Design the clockwise propeller (seen from above) for a beginner's four-rotor drone. Each craft has two, so 600,000 a year. The other two rotors turn the opposite way with mirrored blades, and the user must be able to tell the hands apart.

Datum: the top of the drive shaft, z up. The shaft ends in a hexagon, 3 mm across flats, from z -4.45 to 0, tapped M1.4 in its top. The screw is 3 mm long, with a head 2.5 mm across; about 2 mm should enter the shaft. The bearing's top is at z -4.6. A fixed motor cap stands 7.1 to 17.4 mm from the axis and reaches z 3.6. The next rotor is 144 mm away, so stay under 130 mm across, and below z 17.

It must lift 0.5 N at 6,900 rpm with no more than 5.9 mN m. It will hit walls and furniture.

Blades that strike furniture should bend and spring back, so this is a one-piece polypropylene moulding. It spans 128 mm. A large, slow disc needs less power for the same lift, and this one leaves 16 mm to the next rotor.

The chord is widest, 19.4 mm, at 19 mm radius and narrows toward the tip. Pitch falls from 21 degrees near the root to 10.5 at the tip, where the blade moves faster. The blades are cambered by 7.5% of their chord. Edges are 0.5 mm thick, blunt enough to fill.

The lift sets span, pitch, camber and edges. On a 115 mm propeller with 4% camber, pitched 16 degrees at the tip and with 0.75 mm edges, the 125 g craft hovers with its rotors at 5,900 rpm, which is 0.31 N each. Lift grows with the square of speed, so at 6,900 rpm that propeller gives 0.42 N, 16% under the 0.5 N asked. To reach 0.5 N it must turn at 7,500 rpm and takes 6.6 mN m, which breaks both limits. A 128 mm disc with blades no more efficient would still take 6.4 mN m. Averaged by chord and the square of speed, such blades meet the air at 9.4 degrees, near their stall, where drag is high. These are pitched to meet it at 5.0 degrees, and are slimmer for their length, with thinner edges. With 4% camber the flatter pitch would give back what the larger disc gains, and leave about 0.40 N; the deeper camber restores the lift.

The hover fixes the coefficients. Summed along both 115 mm blades at 6,900 rpm, chord and speed give 0.51 N times the lift coefficient, and 21 mN m times the drag coefficient. Their 0.42 N therefore means a lift coefficient of 0.82. Of the 5.5 mN m that they take, 2.7 drives the air down, with 15% for uneven flow; the other 2.8 means a drag coefficient of 0.133.

For the 128 mm blades the same sums give 0.65 N and 29 mN m. A thin blade stops lifting at -4.6 degrees with 4% camber, and at -8.6 with 7.5%. The 115 mm blades work 14.0 degrees above that point and these 13.6, so their lift coefficient is 0.80, which makes 0.52 N. About 0.04 of the 0.133 is drag of skin and edges, which thinner edges cut to 0.033. The rest shrinks with lift and angle, from 0.093 to 0.048. The 0.081 left makes 2.4 mN m, and driving the air down takes 3.4, so the propeller takes 5.8 mN m in all. Both limits are met, but the lift by only 4% and the torque by 2%, and the shares of the drag are estimates. Measure samples on a thrust stand, and make the mould only when one lifts 0.5 N at 6,900 rpm within 5.9 mN m.

The designer of the mirrored propeller is asked for the same blades, and the designer of the clip-on rotor guards for room for a 128 mm disc.

The motor cap sets the height. A 5.6 mm stalk lifts the hub's top to z 11, and the blade's trailing edge passes over the cap with about 1 mm to spare. Inside the stalk, a 3.06 mm hexagonal socket slides onto the shaft by hand. Its floor is 1 mm thick; the screw clamps it and still enters the shaft by 2 mm. One dimple on the hub marks this hand.

CAD program (FreeCAD, mm):

```python
"""Propeller A. The top of the drive shaft, the brief's datum, lies at z 28 here."""

import math
import FreeCAD as App
import Part
from FreeCAD import Vector

WALL = 1
RIB_DRAFT = 0.6
MARK_D = 0.9
MARK_DEPTH = 0.2
MARK_PITCH = 1.5
PAD_TOP = 23.4
END_FLOAT = 0.15
SHAFT_HEX = 3
HEX_PLAY = 0.06
SHAFT_TOP = 28
ROTOR_SCREW = 1.4
STALK_D, HUB_D, HUB_Z, HUB_HOLE = 5.6, 7.4, (36, 39), 2.9
HUB_RING = (HUB_HOLE + HUB_D - 1) / 4  # middle of the flat round the hole
# radius, chord, pitch angle, leading edge ahead of the blade's axis and under the hub's top, thickness
BLADE = [(2.2, 4.6, 12, 2.3, 0.9, 1.5), (7, 9.6, 20, 3.6, 0.6, 1.4), (13, 16.2, 21, 5, 0.4, 1.15), (19, 19.4, 20, 6, 0.4, 1.05), (30, 17.2, 17, 6, 0.4, 1), (43, 13.8, 12.5, 5.2, 0.4, 0.95), (55, 10.6, 11, 4.2, 0.4, 0.9), (61, 8.2, 10.5, 3.3, 0.4, 0.85), (64, 4.4, 10.5, 1.5, 0.4, 0.7)]
CAMBER = 0.075  # deep, so that the flat pitch still lifts enough
BLADE_EDGE, BLADE_NOSE = 0.5, 0.1  # thin for low drag, yet blunt enough to fill


def row(count, pitch):
    return [(k - (count - 1) / 2) * pitch for k in range(count)]


def turned(profile):
    """Revolves (radius, z) points about the z axis."""
    points = [Vector(r, 0, z) for r, z in profile]
    face = Part.Face(Part.makePolygon(points + points[:1]))
    return face.revolve(Vector(0, 0, 0), Vector(0, 0, 1), 360)


def marks(clockwise):
    """The dimples by which a propeller is matched to its corner."""
    return [Part.makeCylinder(MARK_D / 2, MARK_DEPTH, Vector(x, -HUB_RING, HUB_Z[1] - MARK_DEPTH)) for x in row(1 if clockwise else 2, MARK_PITCH)]


def hexagon(flats, z):
    radius = flats / 2 / math.cos(math.pi / 6)
    points = [Vector(radius * math.cos(k * math.pi / 3), radius * math.sin(k * math.pi / 3), z) for k in range(6)]
    return Part.Face(Part.makePolygon(points + points[:1]))


def blade_line(blade_row, share, lift=0):
    """A point over the cambered middle line, from the leading edge (share 0) to the trailing edge (1)."""
    radius, chord, pitch, ahead, under, _ = blade_row
    angle = math.radians(pitch)
    return Vector(radius, share * chord * math.cos(angle) - ahead, HUB_Z[1] - under - share * chord * math.sin(angle) + 4 * CAMBER * chord * share * (1 - share) + lift)


clockwise = True

sections = []
for blade_row in BLADE:
    edge, half = BLADE_EDGE / 2, blade_row[5] / 2
    nose = BLADE_NOSE / blade_row[1]
    front_top, front_low = blade_line(blade_row, 0, edge), blade_line(blade_row, 0, -edge)
    back_top, back_low = blade_line(blade_row, 1, edge), blade_line(blade_row, 1, -edge)
    arcs = [
        Part.Arc(front_top, blade_line(blade_row, 0.5, half), back_top),
        Part.Arc(back_top, blade_line(blade_row, 1 + nose), back_low),
        Part.Arc(back_low, blade_line(blade_row, 0.5, -half), front_low),
        Part.Arc(front_low, blade_line(blade_row, -nose), front_top),
    ]
    sections.append(Part.Wire([arc.toShape() for arc in arcs]))
blade = Part.makeLoft(sections, True, False, False, 8)
if not clockwise:
    blade = blade.mirror(Vector(0, 0, 0), Vector(0, 1, 0))

foot = PAD_TOP + END_FLOAT + 0.2
rotor = turned([(0, foot), (STALK_D / 2 - 0.2, foot), (STALK_D / 2, HUB_Z[0] - 0.6), (HUB_D / 2, HUB_Z[0]), (HUB_D / 2, HUB_Z[1] - 0.5), (HUB_D / 2 - 0.5, HUB_Z[1]), (0, HUB_Z[1])])
rotor = rotor.fuse([blade, blade.rotated(Vector(0, 0, 0), Vector(0, 0, 1), 180)])

# it slides onto the shaft's hexagon, and the screw clamps the floor of its seat
rotor = rotor.cut(hexagon(SHAFT_HEX + HEX_PLAY, foot).extrude(Vector(0, 0, SHAFT_TOP - foot)))
rotor = rotor.cut(Part.makeCone(SHAFT_HEX / 2 + 0.4, SHAFT_HEX / 2 - 0.1, 0.5, Vector(0, 0, foot)))
rotor = rotor.cut(Part.makeCylinder((ROTOR_SCREW + 0.1) / 2, HUB_Z[1] - SHAFT_TOP, Vector(0, 0, SHAFT_TOP)))
hole_r = (HUB_HOLE - 0.1) / 2
hole_depth = HUB_Z[1] - SHAFT_TOP - WALL
rotor = rotor.cut(Part.makeCone(hole_r, hole_r + hole_depth * math.tan(math.radians(RIB_DRAFT)), hole_depth, Vector(0, 0, SHAFT_TOP + WALL)))
rotor = rotor.cut(marks(clockwise))

result = rotor
Part.show(result)
```
